- Two of these hold a cable servo's flat plate at a slope above a sheet-metal channel.
- Datum: the first channel bolt, on the channel's face; x runs across the channel, z up.
- Channel: two 4.83 mm bolts, square to its face, at x 0 and x 69.
- Servo plate: its underside falls 20 degrees towards +x. Two 4.83 mm bolts, square to the plate, cross that underside at x 4.1, z 46.4 and at x 68.9, z 22.8.
- Nuts are tightened under the plate, from the open end of the channel.
- Load: 222 N sideways, along the plate's slope, about 21 mm above its underside.
- It flies, so mass counts. The tail is damp and unheated.
- 600 a year.

Two tilted bolts have to be held over two level ones, with little mass. A strip of 5052-H32 does this: a flat base, a leg of 51.5 mm, a leg of 19.1 mm, and a return on each that lies flat under the plate.

The short leg is much the stiffer, so I let it take the whole 222 N. Over 16.5 mm that is 3.7 N m. On a section 24 by 2.66 mm it gives 130 MPa, against a yield of 160 MPa, and leaves something for the tilting moment. Sheet of 2.28 mm would reach 180 MPa.

The strip is laser-cut and bent four times, with an inside radius of 2.7 mm. Four bends add up their errors, so the 5.1 mm holes are drilled in a jig afterwards. The returns point inward, which keeps the strap within the width of its legs.

The model, in CadQuery:

```python
"""Wedge strap.

Its origin is the outer foot of the long leg, at one edge of the strip and on the channel's face; the first channel bolt stands at x 10, y 12.
"""

from math import cos, radians, sin, tan
import cadquery as cq


def polar(radius, angle, about=(0, 0)):
    return about[0] + radius * cos(radians(angle)), about[1] + radius * sin(radians(angle))


AN3_HOLE = 5.1
BOLT_PITCH = 69
TILT = 20
STRAP_W, STRAP_BASE, LONG_LEG, STRAP_RETURN = 24, 89, 51.5, 23.5
STRAP_T, STRAP_R = 2.66, 2.7
SHORT_LEG = LONG_LEG - STRAP_BASE * tan(radians(TILT))
PLATE_FROM_CORNER = 49.5  # middle of the servo plate from the top of the long leg


def bent_section(corners, thickness, radius):
    """Bent sheet seen on edge, every bend to the left. One face runs through the corners; the metal lies to the left of it."""
    points = [cq.Vector(*c) for c in corners]
    ways = [(b - a).normalized() for a, b in zip(points, points[1:])]
    lefts = [cq.Vector(-w.y, w.x) for w in ways]
    mitres = [lefts[0], *((a + b) * (1 / (1 + a.dot(b))) for a, b in zip(lefts, lefts[1:])), lefts[-1]]
    far = [p + m * thickness for p, m in zip(points, mitres)]
    outline = [p.toTuple() for p in points + far[::-1] + points[:1]]
    section = cq.Sketch().polygon(outline)
    for outer, inner in zip(points[1:-1], far[1:-1]):
        for corner, r in ((inner, radius), (outer, radius + thickness)):
            section = section.reset().vertices(cq.selectors.NearestToPointSelector(corner.toTuple())).fillet(r)
    return section.reset()


BASE_BOLT_XS = [STRAP_BASE / 2 + side * BOLT_PITCH / 2 for side in (-1, 1)]
STRAP_SECTION = [
    polar(STRAP_RETURN, -TILT, (0, LONG_LEG)),
    (0, LONG_LEG),
    (0, 0),
    (STRAP_BASE, 0),
    (STRAP_BASE, SHORT_LEG),
    polar(-STRAP_RETURN, -TILT, (STRAP_BASE, SHORT_LEG)),
]
RETURN_HOLES = [PLATE_FROM_CORNER + side * BOLT_PITCH / 2 for side in (-1, 1)]  # down the slope from the top of the long leg

base_plane = cq.Plane(origin=(0, STRAP_W / 2, STRAP_T))
return_plane = cq.Plane(
    origin=(0, STRAP_W / 2, LONG_LEG),
    xDir=(cos(radians(TILT)), 0, -sin(radians(TILT))),
    normal=(sin(radians(TILT)), 0, cos(radians(TILT))),
)

strap = (
    cq.Workplane("XZ")
    .placeSketch(bent_section(STRAP_SECTION, STRAP_T, STRAP_R))
    .extrude(-STRAP_W)
    .copyWorkplane(cq.Workplane(base_plane))
    .pushPoints([(x, 0) for x in BASE_BOLT_XS])
    .hole(AN3_HOLE, STRAP_T + 1)
    .copyWorkplane(cq.Workplane(return_plane))
    .pushPoints([(x, 0) for x in RETURN_HOLES])
    .hole(AN3_HOLE, STRAP_T + 1)
)

result = strap
```
